At the outer end of each driven roller in a pool robot, something must keep the belt on its toothed wheel and take the roller's end thrust. That is this part's job.
- It sits on a fixed 14 mm axle.
- On one side is the flange of the roller's plain bearing, 22 mm across, flush with the wheel's face. This face is the datum.
- On the other side, 5 mm away, a plastic plate with a boss 20 mm across, whose bore is chamfered to 16.4 mm.
- The belt's edge runs 0.5 mm inside the datum. Its band lies between radii of 37 and 39.5 mm.
- The floor is 49 mm below the axle: stay within a 45 mm radius.
- Thrust up to 50 N while the robot skids round; the roller turns at 58 rpm.
- Water is the only lubricant.
- 8,000 are needed a year.

Acetal slides well in water without grease and hardly swells, so a loose moulded disc can serve as both thrust washer and belt flange.

It is 4.4 mm thick at the hub, which leaves 0.6 mm of play in the 5 mm gap. The roller then can't bind when the plates vary. The 14.3 mm bore lets the disc float on the axle. Raised rings about 20 mm across take the thrust near the axle, at 50 / 103 mm² = 0.5 MPa on the chamfered boss, and keep the large disc from rubbing.

The disc reaches a 39 mm radius, which covers most of the belt's band and stays 10 mm above the floor. It stands 0.3 mm back from the bearing face, so the belt's edge has 0.8 to 1.4 mm of room. Its rim is bevelled toward the belt, which guides a wandering edge back instead of cutting it.

The model, in OpenSCAD:

```openscad
// Roller spacer.

$fn = 192;

AXLE_BORE = 14.3;
FLANGE_R = 39;

// points are (radius, height)
rotate_extrude()
    polygon([
        [AXLE_BORE / 2, 0],
        [10, 0],
        [10.3, 0.3],
        [FLANGE_R - 1.5, 0.3],
        [FLANGE_R, 1.1],
        [FLANGE_R - 0.1, 3.3],
        [10.5, 3.3],
        [10, 4.4],
        [AXLE_BORE / 2, 4.4]
    ]);
```
